Design the front cover of a spraying drone's nose. It closes off a nearly upright bulkhead and the space under the nose shell. The datum is the middle of the bulkhead's lower edge. Two M3 inserts sit in the bulkhead at ±150 mm, 51 up. The cover carries two lamp bezels, 58 × 26 with two 18 mm lamps 30 apart, centred at ±106, 31 forward and 39 up, turned 19 degrees outward, their outer ends raised 12 degrees. A stereo camera bar, 132 wide, is held by M3 screws at ±40, 6 forward and 39 down. A tilting camera hangs 24 behind and 75 down on M3 screws at ±16. Both cameras need a lead hole; together they weigh 150 g. A finned computer, 108 wide, begins 72 behind the bulkhead at its top and 79 at its foot, under the shell; cover its front. Expect rain, hosing, sun and pesticide. Yearly need: 40,000.

The cover has to hold lamps and cameras at several angles and still be one cheap piece, so I mould it in PC-ABS with 2.5 mm walls, opening fore and aft on a stepped parting.

It is cut back to meet the bulkhead, and below the shell it runs on as a trough to 81 mm behind the bulkhead, just past the tips of the computer's fins. Two ears, 3 mm thick, take the screws.

Each lamp bezel drops into a sloping rim with 0.3 mm round it, which places it for gluing. The stereo camera sits in a recess under the brow, on a face square to the mould's travel, so its holes are moulded. The lamp facets and the chin face other ways. Moulding their holes would need slides, so they are drilled in a jig: 18.5 mm for the lamps, 3.4 for the camera's screws and 6 for its lead. Four short toes stand under the chin.

The part in FreeCAD (millimetres):

```python
"""Nose cover, in the drone's coordinates: forward is -y, z is up, and the middle of the bulkhead's lower edge lies at (0, -416, 464)."""

import FreeCAD as App
import Part
from FreeCAD import Vector
from math import cos, radians, tan

LEFT = 1
RIGHT = -1
SIDES = (LEFT, RIGHT)
DRAFT = 1.5
WALL = 2.5
INSIDE_R = 1.2


def tangent(angle):
    return tan(radians(angle))


def pair(x, y):
    return [(x, y), (-x, y)]


def oblong(x0, x1, y0, y1):
    return [(x0, y0), (x1, y0), (x1, y1), (x0, y1)]


def facing(origin, normal, x):
    z, x = Vector(*normal).normalize(), Vector(*x).normalize()
    return App.Placement(Vector(*origin), App.Rotation(x, z.cross(x), z, "ZXY"))


FROM_FRONT = App.Placement(Vector(0, 0, 0), App.Rotation(Vector(1, 0, 0), 90))  # sketch (x, z), height along -y


def outline(corners, r=0, inset=0, z=0):
    """A closed wire through the counterclockwise, convex corners (x, y) or (x, y, radius), rounded to r and moved in by inset."""
    spots = [Vector(c[0], c[1], z) for c in corners]
    rounds = []
    for k, corner in enumerate(corners):
        a = (spots[k] - spots[k - 1]).normalize()
        b = (spots[(k + 1) % len(spots)] - spots[k]).normalize()
        half = a.getAngle(b) / 2
        toward_centre = (b - a).normalize()
        tip = spots[k] + toward_centre * (inset / cos(half))
        radius = corner[2] if len(corner) > 2 else r
        radius = radius and max(radius - inset, 0.3)
        rounds.append((tip - a * (radius * tan(half)), tip + toward_centre * (radius / cos(half) - radius), tip + b * (radius * tan(half)), radius))
    edges = []
    for (start, middle, end, radius), following in zip(rounds, rounds[1:] + rounds[:1]):
        if radius:
            edges.append(Part.Arc(start, middle, end).toShape())
        edges.append(Part.LineSegment(end, following[0]).toShape())
    return Part.Wire(edges)


def pad(corners, z0, z1, draft, on, r=0, inset=0):
    """The outline at z0, drawn to z1 and narrowing by draft."""
    near = outline(corners, r, inset, z0)
    far = outline(corners, r, inset + abs(z1 - z0) * tangent(draft), z1)
    return Part.makeLoft([near, far], True, True).transformed(on.toMatrix())


def peg(d, z0, z1, at, on):
    """A cylinder at each place."""
    return [Part.makeCylinder(d / 2, z1 - z0, Vector(x, y, z0)).transformed(on.toMatrix()) for x, y in at]


def both_sides(shape):
    mirrored = Part.makeCompound([shape]).mirror(Vector(0, 0, 0), Vector(1, 0, 0))
    return [shape, mirrored.Solids[0]]


def faceted(planes, r, wall=0):
    """A convex body inside planes (point, outward normal), each mirrored to -x, its edges rounded to r; with wall, the room inside it."""
    solid = Part.makeBox(2000, 2000, 2000, Vector(-1000, -1000, -500))
    for (x, y, z), (a, b, c) in planes:
        for side in SIDES if a else (LEFT,):
            normal = Vector(side * a, b, c).normalize()
            place = App.Placement(Vector(side * x, y, z) - normal * r, App.Rotation(Vector(0, 0, 1), normal))
            beyond = Part.makeBox(6000, 6000, 6000, Vector(-3000, -3000, 0))
            solid = solid.cut(beyond.transformed(place.toMatrix()))
    return solid.Solids[0].makeOffsetShape(r - wall, 0.0001, inter=True)


def creases(shape):
    """The edges at which two faces meet at an angle."""
    found = []
    for edge in shape.Edges:
        faces = shape.ancestorsOfType(edge, Part.Face)
        if len(faces) == 2 and edge.Length > 0.01:
            middle = edge.valueAt((edge.FirstParameter + edge.LastParameter) / 2)
            a, b = [face.normalAt(*face.Surface.parameter(middle)) for face in faces]
            if a.getAngle(b) > radians(8):
                found.append(edge)
    return found


def drilled(d, depth, at, on):
    """Holes drilled down from height 0."""
    r = d / 2
    cutters = []
    for x, y in at:
        tip = Part.makeCone(0, r, 0.6 * r, Vector(x, y, -depth - 0.6 * r))
        hole = Part.makeCylinder(r, depth + 1, Vector(x, y, -depth)).fuse(tip)
        cutters.append(hole.transformed(on.toMatrix()))
    return cutters


NOSE_RIM = 464
NOSE_BULKHEAD = App.Placement(Vector(0, -416, NOSE_RIM), App.Rotation(Vector(1, 0, 0), 90 - DRAFT))  # y up, z out
NOSE_COVER_SCREWS = pair(150, 51)

LAMP_FACET = ((106, -447, 503), (0.33, -0.94, -0.08))
CHIN_FLOOR = ((0, -414, 390), (0, -0.03, -1))
NOSE_COVER_OPEN, CHIN_Y, STEREO_Z = -335, -422, 425
NOSE_COVER = [LAMP_FACET, CHIN_FLOOR, ((0, -460, 520), (0, -1, -0.2)), ((0, -414, 545), (0, -0.28, 1)), ((116, -414, 545), (0.5, -0.3, 1)),
              ((143, -414, 0), (1, -0.04, 0)), ((143, -414, 470), (0.94, -0.04, -0.35)), ((0, -300, 0), (0, 1, 0))]
CHIN_RECESS = [((0, CHIN_Y, 0), (0, 1, 0)), ((76, CHIN_Y, 400), (1, 0.5, 0.15)), ((0, CHIN_Y, 440), (0, 0.4, 1)), ((0, 0, 340), (0, 0, -1)), ((0, -500, 0), (0, -1, 0))]
LAMP_PITCH = 30
LAMP_D = 18
BEZEL = oblong(-29, 29, -13, 13)
STEREO_SCREWS = pair(40, STEREO_Z)
CAMERA = facing((0, -392, 389.3), CHIN_FLOOR[1], (1, 0, 0))  # z down
CAMERA_SCREWS = pair(16, 0)
LAMP = facing(*LAMP_FACET, (0.94, 0.33, 0)) * App.Placement(Vector(0, 0, 0), App.Rotation(Vector(0, 0, 1), 12))


def nose_cover_form(wall=0):
    form = faceted(NOSE_COVER, 9, wall).cut(faceted(CHIN_RECESS, 5, -wall))
    if wall:
        form = form.makeFillet(INSIDE_R, creases(form))
    return form


def behind(bulkhead):
    """The room that a shell takes from its cover."""
    corners = [(0, -0.2), (0, 150), (-150, 150), (-150, -7), (0, -0.2)]
    profile = Part.Face(Part.makePolygon([Vector(-200, y, z) for z, y in corners]))
    return profile.extrude(Vector(400, 0, 0)).transformed(bulkhead.toMatrix())


def nose_cover_holes():
    lamps = [hole for lamp in drilled(LAMP_D + 0.5, 4, pair(LAMP_PITCH / 2, 0), LAMP) for hole in both_sides(lamp)]
    return lamps + drilled(3.4, 4, CAMERA_SCREWS, CAMERA) + drilled(6, 4, [(0, 0)], CAMERA)


cover = nose_cover_form()

# a rim round each bezel
cover = cover.fuse(both_sides(pad(BEZEL, -3, 2, 25, LAMP, r=12, inset=-5.6)))
cover = cover.cut(both_sides(pad(BEZEL, 0, 3, -25, LAMP, r=12, inset=-0.3)))

# toes under the chin
toes = [pad(oblong(x - 1.7, x + 1.7, 381, 396), -NOSE_COVER_OPEN, 420, 0.6, FROM_FRONT) for x, _ in pair(82, 0) + pair(100, 0)]
cover = cover.fuse(toes).removeSplitter()
toe_roots = []
for edge in cover.Edges:
    if edge.Length > 50:
        middle = edge.CenterOfMass
        if 386 < middle.z < 392 and min(abs(abs(middle.x) - 82), abs(abs(middle.x) - 100)) < 2:
            toe_roots.append(edge)
cover = cover.makeFillet(INSIDE_R, toe_roots)

# ears
x, y = NOSE_COVER_SCREWS[0]
ear = pad([(x - 10, y - 7), (x + 5.5, y - 6, 5), (x + 5.5, y + 6, 5), (x - 10, y + 7)], 0, 3, 3, NOSE_BULKHEAD)
cover = cover.fuse(both_sides(ear)).removeSplitter()

cover = cover.cut(nose_cover_form(WALL))

# cut back to the bulkhead, leaving the trough under the shell, and pierced for the screws
cover = cover.cut(peg(3.4, -1, 4, NOSE_COVER_SCREWS, NOSE_BULKHEAD))
cover = cover.cut(behind(NOSE_BULKHEAD))
cover = cover.cut(Part.makeBox(400, 100, 300, Vector(-200, NOSE_COVER_OPEN, 350)))

cover = cover.cut(peg(3.4, -CHIN_Y - 4, -CHIN_Y + 1, STEREO_SCREWS, FROM_FRONT))
cover = cover.cut(peg(6, -CHIN_Y - 4, -CHIN_Y + 1, [(0, STEREO_Z)], FROM_FRONT))
cover = cover.cut(nose_cover_holes())

result = cover.removeSplitter()
Part.show(result)
```
